A rover's battery is changed in the field through an opening in its rear wall. This part closes that opening against rain and dust, and one person must take it off without tools.

From the centre of the opening:
- The opening is 290 mm wide and 112 mm high.
- Six M4 studs stand out of the wall at 0 and ±155 mm across and ±66 mm up and down.
- A foam seal, 20 mm wide and 6 mm thick, surrounds the opening. Spacers 8 mm in diameter on the studs stop it at 4 mm.
- Knurled nuts with an 8 mm collar go on the studs.
- Free room on the wall reaches 80 mm up, 88 mm down and 180 mm to each side.
- No lead or device may hang on this part.

Ten a year are needed.

The seal needs even pressure from something stiff that a hand can lift away. A flat plate does this, so I cut it by laser from 3 mm 5052-H32 and leave it without bends.

It measures 330 x 152 mm and overlaps the opening by 20 mm all round, the full width of the foam. The corners have a 10 mm radius, so they don't catch hands or twigs.

The studs are up to 155 mm apart, and the foam pushes the plate outward between them. At 2 mm thickness it would bow 3.4 times as far, since stiffness goes with the cube.

Six 5 mm holes give the M4 studs 0.5 mm all round, so the plate drops on easily. The 8 mm collars and spacers still bear on metal round each hole. Each hole's centre is 10 mm from the nearest edge.

The part in OpenSCAD (millimetres):

```openscad
// Hatch cover. A plain plate with no lead to it.

$fn = 96;

HATCH_W = 330;
HATCH_H = 152;
HATCH_T = 3;
HATCH_R = 10;
HATCH_LAP = 20;
HATCH_HOLE = 5;
HATCH_STUDS = [for (i = [-1, 0, 1], k = [-1, 1]) [i * (HATCH_W - HATCH_LAP) / 2, k * (HATCH_H - HATCH_LAP) / 2]];

module cover() {
    linear_extrude(HATCH_T)
        difference() {
            offset(r = HATCH_R)
                square([HATCH_W - 2 * HATCH_R, HATCH_H - 2 * HATCH_R], center = true);
            for (p = HATCH_STUDS)
                translate(p)
                    circle(d = HATCH_HOLE);
        }
}

cover();
```
